- Carries a magnet that shows the angle of a shutter's winding shaft to a sensor beyond a sealed wall.
- Datum: the rear face of the pinion's teeth, z = 0.
- Driven by an acetal internal ring: 60 teeth, module 0.8, 25 degree pressure angle, teeth thinned by 0.15 mm, z = 0 to 3.4, axis 16 mm away. The ring has 0.46 mm of play across its seat. The magnet must turn three times as fast as the ring.
- Rear bearing: bore 3.3 mm, z = -0.3 to -4.
- Front bearing: bore 3.1 mm, z = 32.7 to 35.7, closed at its end.
- Magnet: ring 8 mm across, bore 3, length 4, mass 1.3 g; it must sit at z = 28.5 to 32.5.
- Up to 51 rpm, friction loads only. Splashes may reach it.
- Backlash may cost 1 degree of the winding shaft at most.
- Yearly need: 60,000.

The load is only friction, so pinion and spindle are one polyamide moulding, 38.2 mm long. It runs quietly in the acetal ring without grease.

The ratio of three asks for 20 teeth. They are 2.8 mm wide, inside the ring's 3.4. Thinning them by 0.15 mm as well gives 0.3 mm of backlash, or 0.3/24 rad = 0.7 degrees of the winding shaft. Play in the bearings adds to this. The ring can sit 0.23 mm off its axis, which opens the mesh by 2 x 0.23 x tan 25° = 0.21 mm, and the stub can shift by 0.3 mm in the rear bearing when the ring reverses. The ring then shifts too: the winding shaft's weight holds it down on its seat, but friction moves it sideways by about 0.08 mm either way, or 0.16 mm in all. With solid teeth that would make up to 0.97 mm, or 2.3 degrees, and miss the limit of 1 degree by 1.3. So the teeth are split into two discs of 1.35 mm. The rear one is part of the shank. The front one, a second polyamide moulding, is loose on it, and a light spring turns it against the rear one, so that together they fill the ring's gaps. This also pushes the stub to the side of its bearing away from the ring. Friction can still shift it there by about 0.05 mm either way, and the split teeth can't take up the ring's 0.16 mm, so (0.1 + 0.16)/24 rad = 0.6 degrees remain, within the limit.

With the stub on that side, the mesh opens by another 2 x 0.15 x tan 25° = 0.14 mm, and the discs stand up to (0.3 + 0.21 + 0.14)/8 rad = 4.7 degrees apart. A key on the shank gives the loose disc 8 degrees of travel: 7 the spring's way from where the teeth are in line, and 1 back.

The spring is bought: 0.4 mm stainless wire, 5 open turns round the shank, 5 mm inside. It hooks into a hole in the loose disc and lies in a groove at the shank's front end, where the magnet shuts it in. Wound up by a quarter turn, it gives about 4 N mm, or 0.5 N at the teeth, which outweighs the friction. A fork between the teeth holds the discs in line while the ring goes on.

A 3 mm stub runs in the rear bearing. Forward of the teeth, the shank starts at 4.5 mm and tapers to 4.0. There it steps down to a 2.95 mm spindle, and this shoulder sets the magnet's place. The magnet is glued on. The spindle goes on through it and forms the front journal, so the magnet runs between two bearings. The tip stops 0.5 mm short of the closed end.

The part in CadQuery (millimetres):

```python
"""Sensor pinion, and the loose disc that takes up its backlash."""

from math import acos, cos, degrees, pi, radians, sin, tan
import cadquery as cq

DRAFT = 0.6
SLOPE = tan(radians(DRAFT))
HEAD_FACE = -14
SPIGOT_L = 22
RING_Z = HEAD_FACE + 0.3
PRESSURE_ANGLE = 25
ADDENDUM = 0.9
SENSOR_M = 0.8
SENSOR_TEETH = 20
SENSOR_W = 2.8  # over both discs
DISC_W = 1.35
KEY_R, KEY_W, KEY_TRAVEL = 3.6, 1.2, (-1, 7)  # the key's ways in the loose disc, in degrees
HOOK_R, HOOK_HOLE = 4.5, 0.8  # for the spring's rear end
GROOVE_R, GROOVE_W, GROOVE_L = 1.5, 0.6, 3  # for its front end
SENSOR_D = 4.5
STUB_D = 3
STUB_L = 3
MAGNET_BORE = 3
MAGNET_L = 4
MAGNET_Z = SPIGOT_L - STUB_L - 0.2 - MAGNET_L


def polar(r, angle):
    return r * cos(radians(angle)), r * sin(radians(angle))


def rod(d, z0, z1, slope=0):
    """A round that is d across at z0 and narrows toward z1 by slope."""
    return (
        cq.Workplane("XZ")
        .polyline([(0, z0), (d / 2, z0), (d / 2 - slope * abs(z1 - z0), z1), (0, z1)])
        .close()
        .revolve(360, (0, 0, 0), (0, 1, 0))
    )


def gear(module, teeth, backlash):
    """The outline of an involute wheel with a tooth on +x."""
    alpha, pitch = radians(PRESSURE_ANGLE), module * teeth / 2
    tip, root, base = pitch + module * ADDENDUM, pitch - module * 1.25, pitch * cos(alpha)
    involute = lambda a: tan(a) - a
    half = lambda r: degrees((pi / 2 - backlash / module) / teeth + involute(alpha) - involute(acos(base / r)))
    step, mid = 360 / teeth, (base + tip) / 2
    outline = cq.Workplane("XY").moveTo(*polar(root, -half(base)))
    for k in range(teeth):
        a = step * k
        outline = (
            outline.lineTo(*polar(base, a - half(base)))
            .threePointArc(polar(mid, a - half(mid)), polar(tip, a - half(tip)))
            .threePointArc(polar(tip, a), polar(tip, a + half(tip)))
            .threePointArc(polar(mid, a + half(mid)), polar(base, a + half(base)))
            .lineTo(*polar(root, a + half(base)))
            .threePointArc(polar(root, a + step / 2), polar(root, a + step - half(base)))
        )
    return outline.close()


def bar(r0, r1, width, z0, z1, angle=0):
    """A straight bar from r0 to r1 along +x, turned by angle."""
    return (
        cq.Workplane("XY", origin=(0, 0, z0))
        .center((r0 + r1) / 2, 0)
        .rect(r1 - r0, width)
        .extrude(z1 - z0)
        .rotate((0, 0, 0), (0, 0, 1), angle)
    )


seat = MAGNET_Z - RING_Z

# a moulding of its own, so not in the result; drawn in place with its teeth in line, and 0.1 clear of the rear disc, on which the spring presses it
loose_disc = (
    gear(SENSOR_M, SENSOR_TEETH, backlash=0.15)
    .extrude(DISC_W)
    .translate((0, 0, SENSOR_W - DISC_W))
    .cut(rod(SENSOR_D + 0.2, 0, SENSOR_W + 1))
    .cut(bar(0, KEY_R + 0.2, KEY_W, 0, SENSOR_W + 1, KEY_TRAVEL[0]))
    .cut(bar(0, KEY_R + 0.2, KEY_W, 0, SENSOR_W + 1, KEY_TRAVEL[1]))
    .cut(rod(HOOK_HOLE, 0, SENSOR_W + 1).translate((-HOOK_R, 0, 0)))
)

result = (
    gear(SENSOR_M, SENSOR_TEETH, backlash=0.15)
    .extrude(DISC_W)
    .union(rod(STUB_D, 0, -STUB_L))
    .union(rod(SENSOR_D, DISC_W, SENSOR_W))
    .union(bar(0, KEY_R, KEY_W, DISC_W, SENSOR_W - 0.4))
    .union(rod(SENSOR_D, SENSOR_W, seat, slope=SLOPE))
    .union(rod(MAGNET_BORE - 0.05, seat, seat + MAGNET_L + STUB_L - 0.3, slope=SLOPE))
    .cut(bar(GROOVE_R, SENSOR_D, GROOVE_W, seat - GROOVE_L, seat))
)
```
